Two of these join a robot's battery box to its front castor. Distances in mm are forward of the box's front face; heights are above the ground.
- It joins the box face (160 to 352 high) and a floor plate, top at 160, that reaches 36 forward.
- Castor plate: top at 136, usable from 274 to 358.
- Cross bar: underside at 217, from 322 to 358. Lidar plate: underside at 292, from 309 to 375. Upright bar: foot at 292, from 234 to 242.
- A tray rests at 352, behind the upright bar.
- An actuator hangs from a steel cross plate between the two, from 17 to 67, top at 352, and pulls with 900 N.
- A rib 8 thick crosses at 306 to 314, reaching 26 forward.
- M8 pivots at 290, heights 172 and 222.
- Hoses cross at 195, height 315, needing 30 clear. A 10 mm pin head is drawn through at 42, height 331.
- A lifting bracket rises beneath to 265, between 64 and 120.
- Kerb load: 1.1 kN upward per rail, 363 forward.
- 600 a year.

Everything this part joins lies along one upright plane, so I cut it as a flat profile from 8 mm S235. Its steps serve as seats that locate the other pieces for welding.

The underside is an arch at 275, which clears the lifted bracket by 10. Above it 77 mm of depth remains. At the rear foot the kerb load has a lever of 331 mm: 1.1 kN × 331 / (8 × 77² / 6) = 46 MPa. The slimmest place runs obliquely from the step behind the upright bar to the arch, 31.5 deep with a lever of 137, at about 114 MPa. Both are well under 235.

The two 32 mm holes sit near mid-depth, where bending stress is low; the hoses use the one at 195, and the one at 140 is spare. A 16 mm hole passes the pin. A slot 26.3 deep lets the rib run through to the box. The 8 mm thickness also gives the M8 pivots one diameter of thread. The profile has no hand, so one piece serves both sides.

The part in FreeCAD (millimetres):

```python
"""Rail, drawn flat in side view: x runs aft, with the box's front face at x = -10, and y is the height above the ground."""

import math

import FreeCAD as App
import Part
from FreeCAD import Vector

THICK_PLATE = 8
SHEET = 3
SILL_Z = 160
NOSE_SILL_Z = 225
CROSS_BAR_X = -350
BOX_X = (-10, 281)
BOX_Y = 214
RAIL_FOOT_X = -42
BOX_RIB, BOX_RIB_Z = (26, 2 * BOX_Y - 24), 306
TRAY_Z = 352
TRAY_X = (-255, 309)
FRAME_BAR_X = TRAY_X[0] + SHEET
NOSE_PLATE_Z = 128
NOSE_PLATE_X = (-394, -286)
ARCH_Z = 275
CROSS_BAR_W = 36
NOSE_PLATE_TOP = NOSE_PLATE_Z + THICK_PLATE
LIDAR_X = -352
LIDAR_SEAT_Z = 292
LIDAR_PLATE = (66, 144)
LUG_RISE = 13
ARM_PIVOT_X = -300
ARM_PIVOT_Z = (172, 222)
ACTUATOR_TOP_Z = TRAY_Z - THICK_PLATE - LUG_RISE
DECK_ACTUATOR_X = -52
VALVE = (-205, 0)
HOSE_Z = 315


def outline(points):
    """A polygon as a face of its own; a third number rounds that corner."""
    corners = [Vector(p[0], p[1], 0) for p in points]
    bends = []
    for i, (x, y, *radius) in enumerate(points):
        corner = corners[i]
        if radius and radius[0]:
            r = radius[0]
            back = (corners[i - 1] - corner).normalize()
            ahead = (corners[(i + 1) % len(corners)] - corner).normalize()
            half = back.getAngle(ahead) / 2
            middle = corner + (back + ahead).normalize() * (r / math.sin(half) - r)
            bends.append((corner + back * (r / math.tan(half)), middle, corner + ahead * (r / math.tan(half))))
        else:
            bends.append((corner,))
    edges = []
    for i, bend in enumerate(bends):
        if len(bend) == 3:
            edges.append(Part.Arc(*bend).toShape())
        edges.append(Part.LineSegment(bend[-1], bends[(i + 1) % len(bends)][0]).toShape())
    return Part.Face(Part.Wire(edges))


def holes(diameter, places):
    """Cutters for round holes through the plate."""
    return [Part.makeCylinder(diameter / 2, THICK_PLATE + 2, Vector(x, y, -1)) for x, y in places]


front, foot, step = CROSS_BAR_X - CROSS_BAR_W / 2, NOSE_PLATE_TOP, NOSE_SILL_Z - THICK_PLATE
neck, tip = CROSS_BAR_X + CROSS_BAR_W / 2, LIDAR_X - LIDAR_PLATE[0] / 2 + 5
rail = outline([(front, foot), (front, step), (neck, step), (neck, LIDAR_SEAT_Z - 34, 12), (tip, LIDAR_SEAT_Z - 12, 4), (tip, LIDAR_SEAT_Z),
                (FRAME_BAR_X + THICK_PLATE, LIDAR_SEAT_Z), (FRAME_BAR_X + THICK_PLATE, TRAY_Z, 4),
                (BOX_X[0], TRAY_Z), (BOX_X[0], SILL_Z), (RAIL_FOOT_X, SILL_Z), (RAIL_FOOT_X, ARCH_Z, 16),
                (TRAY_X[0] + 40, ARCH_Z, 60), (NOSE_PLATE_X[1] + 2, ARM_PIVOT_Z[1], 30), (NOSE_PLATE_X[1] + 2, foot)])
rail = rail.extrude(Vector(0, 0, THICK_PLATE))

cutters = holes(8, [(ARM_PIVOT_X, z) for z in ARM_PIVOT_Z])
cutters += holes(32, [(x, HOSE_Z) for x in (VALVE[0], -150)])
cutters += holes(16, [(DECK_ACTUATOR_X, ACTUATOR_TOP_Z)])  # the actuator's pin is drawn through here
slot_x, slot_y = 2 * BOX_RIB[0] + 0.6, THICK_PLATE + 0.3
cutters.append(Part.makeBox(slot_x, slot_y, THICK_PLATE + 2,
                            Vector(BOX_X[0] - slot_x / 2, BOX_RIB_Z + THICK_PLATE / 2 - slot_y / 2, -1)))

result = rail.cut(cutters)
Part.show(result)
```
